- Ends the swing of a robot arm just past 180° each way, so that the arm keeps its full turn.
- It lies loose on a boss and turns on a 16 mm shoulder screw, whose seat can be sunk to suit. Datum: this pivot; the swing axis is 350 mm forward of it.
- A dog on the turning head, 36 mm wide, travels at 240 to 272 mm from the swing axis. Its lower end is 2 mm above the boss; the head's underside is 37 mm above it.
- Two fixed posts, 58 mm in diameter at this height, stand 39 mm forward and 70 mm to either side. The dog pushes the part over against one or the other.
- A reducer 450 mm in diameter stands round the swing axis.
- Load: the drive's peak of 12.25 kN m, about 54 kN from the dog. In a crash at the swing's full 125°/s, the 180 kg payload, 2.95 m out at the tool flange, also brings 180 kg x (6.4 m/s)² / 2 = 3.7 kJ. Indoors, dusty.
- 1,500 a year.

A straight bar does all of this except stop a crash at full speed, so it is sawn from 30 x 20 C45 flat bar, drilled once and zinc-plated. There is nothing to mill.

It reaches 118 mm forward of the pivot. That spans the dog's whole track and still leaves 6 mm to the reducer as the bar's corners swing past. The 20 mm of thickness overlaps the dog by 18. The hole is 16.25, loose enough for the dog to push the bar over freely.

Against a post, the dog bears about 18 mm beyond the post's contact. Bending there is 54 kN x 17.6 mm / 3,000 mm³ = 320 MPa, about the yield of plain C45. A steady push at full torque may leave a slight set, but the section carries half as much again before it folds. The bar is cheap and comes off with one screw.

A crash at full speed is more than the bar can stop. The payload alone brings 3.7 kJ. The stretched arm and its gearing, about 2,100 kg m² at the swing axis, bring some 5 kJ more. Even folded through a right angle, the bar takes up only about 1.4 kN m x 1.57 = 2.2 kJ, and the drive may still be pushing. A stronger bar would pass the blow on to the cast dog and posts.

So the controller's designer is asked for a monitored speed limit that lets the swing run only as fast as it can still be halted short of the bar. At the drive's peak, full speed takes 8.7 kJ / 12.25 kN m = 0.71 rad to brake, or 41°. With 0.07 s to respond, the limit has to cover the last 50° each way. If the drive itself fails, the monitor must cut it off, and only the motor's brake is left. Where that is weaker than the drive's peak, the limit has to begin earlier in proportion. Without this limit, the bar is good only for a slow push.

The model, in build123d:

```python
"""Stop lever."""

import math
from types import SimpleNamespace
from build123d import *

O, X, Y, Z = Vector(), Vector(1, 0, 0), Vector(0, 1, 0), Vector(0, 0, 1)


def plane(at, way, across=None):
    """The plane through a point that looks along way."""
    return Plane(Vector(at), across or (Y if abs(Vector(way).X) > 0.99 else X), way)


def contour(corners):
    """A face through (x, y) or (x, y, radius) corners."""
    marks = []
    for a, b, c in zip([corners[-1], *corners], corners, [*corners[1:], corners[0]]):
        here = Vector(*b[:2])
        u, v = (Vector(*a[:2]) - here).normalized(), (Vector(*c[:2]) - here).normalized()
        half = math.radians(u.get_angle(v)) / 2
        r = b[2] if len(b) > 2 else 0
        marks.append([here + u * r / math.tan(half), here + (u + v).normalized() * (r / math.sin(half) - r), here + v * r / math.tan(half)] if r else [here])
    edges = []
    for mark, following in zip(marks, [*marks[1:], marks[0]]):
        if len(mark) > 1:
            edges.append(Edge.make_three_point_arc(*mark))
        edges.append(Edge.make_line(mark[-1], following[0]))
    face = Face(Wire(edges))
    return face if face.normal_at().Z > 0 else -face


def spun(profile, at=O, way=Z):
    """A solid of revolution through (diameter, height) or (diameter, height, corner radius) points."""
    section = Plane.XZ * contour([(p[0] / 2, *p[1:]) for p in profile])
    return plane(at, way) * Solid.revolve(section, 360, Axis.Z)


def block(a, b):
    low, high = Vector(*map(min, a, b)), Vector(*map(max, a, b))
    return Solid.make_box(*(high - low), Plane(low))


FEATURES = []


def note(kind, **sizes):
    FEATURES.append(SimpleNamespace(kind=kind, **sizes))


def cut(*tools):
    add(list(tools), mode=Mode.SUBTRACT, clean=False)


def listed(points):
    return [Vector(p) for p in points] if isinstance(points, list) else [Vector(points)]


def holes(points, way, d, depth, above=0, reamed=False, mouth=0):
    """Drilled holes; each ends in the drill's point, which a reamer stops short of. mouth: the diameter of a countersink."""
    note("hole", at=listed(points), way=way, d=d, depth=depth, above=above, reamed=reamed, mouth=mouth)
    drill = round(d) - 0.3 if reamed else d
    left = [(drill, 0.5 - depth), (d, 0.5 - depth)] if reamed else []
    top = [(d, above - (mouth - d) / 2), (mouth, above)] if mouth else [(d, above)]
    cut(*(spun([(0, above), (0, -depth - 0.3 * drill), (drill, -depth), *left, *top], p, way) for p in listed(points)))


LEVER = (-18, 118, 30, 20)
PIVOT_SHOULDER = (16, 30)

rear, tip, width, thickness = LEVER
with BuildPart() as lever:
    add(block((rear, -width / 2, 0), (tip, width / 2, thickness)))
    holes(Z * thickness, Z, PIVOT_SHOULDER[0] + 0.25, thickness + 1)

result = lever.part
```
